A short horizontal post that carries a towel holder's hub from its wall plate. Datum: the plate's front face.

- Plate side: a square spigot, 11.94 mm across, corners R3, 17 mm long, with a 1 mm root fillet. Each flat has a 5 mm conical dimple centred 4.7 mm out.
- The post must lock there without play, by M4 x 4 cone-point set screws, and come off again.
- Hub side: a round socket, 18.1 mm across, with its floor 41.5 mm out. The hub's upright 10 mm bore, centred 45.5 mm out, is finished after the two are joined for good.
- A cover with an 18.5 mm hole slides along the post.
- Load: 50 N down, 438 mm out; 8 N m of twist, briefly 20 N m.
- Visible, bright chrome, wet.
- 20,000 a year.

The hub and cover settle the 18 mm diameter, and the plate and hub the 41.5 mm length. I turn it from C360 brass, which cuts freely, brazes and takes chrome.

The socket is 12 mm square and 18 mm deep, so the stem's end seats on the plate before the spigot bottoms. Its mouth is chamfered 1 mm to clear the spigot's fillet. Over the flats the wall is 3 mm, four turns of M4 thread; at the corners it is 1.8 mm. At the socket's floor the pull gives 21 N m over 405 mm³, or 52 MPa.

Two set screws, at right angles, push the spigot onto the far flats and take out the play both ways. They sit 5 mm from the end, 0.3 mm beyond the dimples' centres, so their cones pull the stem onto the plate. The hub's bore cuts 1 mm into the far end, so it is reamed after brazing.

CAD program (CadQuery, mm):

```python
"""Stem."""

import cadquery as cq

PIVOT = 52  # wall to the swivel axis
EDGE = 0.2  # broken edges
PLATE_T = 6.5
SPIGOT_AF = 12
SPIGOT_R = 3
SPIGOT_L = 17
SPIGOT_ROOT_R = 1
SET_AT = 5
SET_D = 4
SET_WAYS = [(0, 1, 0), (-1, 0, 0)]  # from above and from the side
STEM_D = 18
HUB_H = 27.5
STEM_FLOOR = 4  # swivel axis to the floor of the hub's socket
STEM_L = PIVOT - STEM_FLOOR - PLATE_T
SOCKET_L = SPIGOT_L + 1
PIN_D = 10

stem = cq.Workplane("XY").circle(STEM_D / 2).extrude(STEM_L).faces("<Z").edges().chamfer(EDGE)

# the set screws press the spigot's flats on the far flats of this socket
socket = (
    cq.Workplane("XY")
    .sketch()
    .rect(SPIGOT_AF, SPIGOT_AF)
    .vertices()
    .fillet(SPIGOT_R)
    .finalize()
    .extrude(SOCKET_L)
)
mouth = SPIGOT_AF / 2 + SPIGOT_ROOT_R
stem = (
    stem.cut(socket)
    .faces("<Z")
    .edges(cq.selectors.BoxSelector((-mouth, -mouth, -1), (mouth, mouth, 1), boundingbox=True))
    .chamfer(SPIGOT_ROOT_R)
)

for way in SET_WAYS:
    set_hole = cq.Workplane(cq.Plane(origin=(0, 0, SET_AT), normal=way)).circle(SET_D / 2).extrude(STEM_D)
    stem = stem.cut(set_hole)

# the hub's bore runs through the stem's end
bore = (
    cq.Workplane("XZ", origin=(0, 0, STEM_L + STEM_FLOOR))
    .circle(PIN_D / 2)
    .extrude(HUB_H / 2, both=True)
)
stem = stem.cut(bore)

result = stem
```
